The impeller, motor rotor and fan of a 2.2 kW water pump share this shaft at 2,850 rpm, wet in front. Measured toward the fan from the back of the impeller hub (19 mm bore, 24 mm long, 6 mm key, M12 nut in front), it fits 24 mm seals up to 32 mm and at 68 to 75, a 25 mm bearing at 79 to 96, a 28 mm rotor bore at 143 to 248, a 20 mm bearing at 280 to 294, a 19 mm lip seal at 297 to 304 and a 16 mm fan hub at 311 to 331. It passes on 7.4 N m, an estimated 250 N sideways 11 mm ahead of that face, and 700 N toward the inlet, which the front bearing takes; a stuck pump is freed from the fan end, and we build 4,000 a year.

Water reaches the front end, so the shaft is stainless 304, turned from bar, milled, and ground on its fits. The diameters rise from both ends to a 32 mm collar. Impeller and front bearing go on from one side, rotor core and rear bearing from the other, each up to a shoulder.

The collar's front shoulder passes the 700 N to the front bearing, and a circlip groove holds that bearing on its other side. At the groove, 250 N x 90 mm = 22.5 N m on 23.9 mm gives about 17 MPa, which 304 bears easily.

The core's seat is 28.06 mm, a 0.06 mm press fit. The bearing seats are only 6 µm over size, because stainless grows more than the bearing rings as it warms. A 20° lead-in saves the seal's rubber at the 24 mm step. A flat drives the fan, and a 1.6 mm slot in the end takes a screwdriver.

The part in CadQuery (millimetres):

```python
"""Shaft, along X toward the fan. The back of the impeller hub is at x = 16, so stations here are 16 more than the brief's."""

import cadquery as cq


class Ring:
    def __init__(self, bore, outside, width, x):
        self.bore, self.outside, self.width, self.x = bore, outside, width, x


LEAD_IN, LEAD_IN_RISE = 2, 0.75  # 20 degrees, where a seal goes on or in
HUB_X = (-8, 16)
HUB_PLAY = 0.02
NOSE_D = 12
NOSE_X = -31
IMPELLER_SEAT = 19
KEY_W = 6
KEY_L = 18
KEY_X = 4
KEY_IN_SHAFT = 3.5
SEAL_D = 24
FRONT_BEARING = Ring(25, 62, 17, 95)
REAR_BEARING, REAR_LIP = Ring(20, 47, 14, 296), Ring(19, 32, 7, 313)  # ISO 15, 6204; ISO 6194
SHAFT_CLIP, FAN_CLIP = Ring(23.9, 31, 1.2, 93.7), Ring(15.2, 21, 1, 347.3)  # DIN 471 25 and 16
BEARING_GRIP = 0.006
COLLAR_D, ROTOR_SEAT, ROTOR_GRIP, TAIL_D = 32, 28, 0.06, 26
FAN_SEAT = 16
FAN_FLAT = 6.5
FAN_X = 327
SHAFT_END = 352
END_SLOT_W, END_SLOT_DEPTH = 1.6, 3  # a screwdriver turns the shaft through the grille
CORE_X = 159
CORE_L = 105


def turn(points):
    """Revolves (station, radius) points about the X axis."""
    return cq.Workplane("XY").polyline(points).close().revolve(360, (0, 0, 0), (1, 0, 0))


def steps(start, *lengths):
    """The half section of a stepped shaft, from (diameter, end) pairs."""
    points = [(start, 0)]
    for diameter, end in lengths:
        points += [(points[-1][0], diameter / 2), (end, diameter / 2)]
    return points + [(points[-1][0], 0)]


def lead_in(x, diameter, way):
    """The cutter for the end of a shaft's step that runs from station x along way."""
    r, rise, length = diameter / 2, LEAD_IN_RISE, way * LEAD_IN
    return turn([(x, r - rise), (x + 2 * length, r + rise), (x, r + rise)])


SHAFT = [(NOSE_D, HUB_X[0] - 2), (9.4, HUB_X[0] + 1.15), (IMPELLER_SEAT - HUB_PLAY, HUB_X[1]), (SEAL_D, SHAFT_CLIP.x - 2.2),
         (FRONT_BEARING.bore + BEARING_GRIP, FRONT_BEARING.x + FRONT_BEARING.width), (COLLAR_D, CORE_X), (ROTOR_SEAT + ROTOR_GRIP, CORE_X + CORE_L), (TAIL_D, REAR_BEARING.x),
         (REAR_BEARING.bore + BEARING_GRIP, REAR_BEARING.x + REAR_BEARING.width + 1), (REAR_LIP.bore, FAN_X), (FAN_SEAT, SHAFT_END)]  # diameter, end


def make_key():
    return cq.Workplane("XZ").slot2D(KEY_L, KEY_W).extrude(-KEY_W)


def make_ring(x, bore, outside, width):
    return cq.Workplane("YZ", origin=(x, 0, 0)).circle(outside / 2).circle(bore / 2).extrude(width)


shaft = turn(steps(NOSE_X, *SHAFT))
shoulders = sorted(shaft.faces("%PLANE").vals(), key=lambda face: face.Center().x)
shaft = shaft.newObject([face.outerWire().Edges()[0] for face in shoulders[2:]]).chamfer(0.4)
shaft = shaft.faces("<X").edges().chamfer(1.2)
shaft = shaft.cut(lead_in(HUB_X[1], SEAL_D, 1)).cut(lead_in(FAN_X, REAR_LIP.bore, -1))
shaft = shaft.cut(
    cq.Workplane("XY", origin=(SHAFT_END, 0, 0)).box(2 * END_SLOT_DEPTH, END_SLOT_W, 2 * FAN_SEAT)
)
for clip in (SHAFT_CLIP, FAN_CLIP):
    shaft = shaft.cut(make_ring(clip.x, clip.bore, clip.outside, clip.width + 0.1))
shaft = shaft.cut(make_key().translate((KEY_X, IMPELLER_SEAT / 2 - KEY_IN_SHAFT, 0)))
shaft = shaft.cut(
    cq.Workplane("XY", origin=(FAN_X, FAN_FLAT, 0))
    .box(SHAFT_END - FAN_X, 5, FAN_SEAT, centered=(False, False, True))
)

result = shaft
```
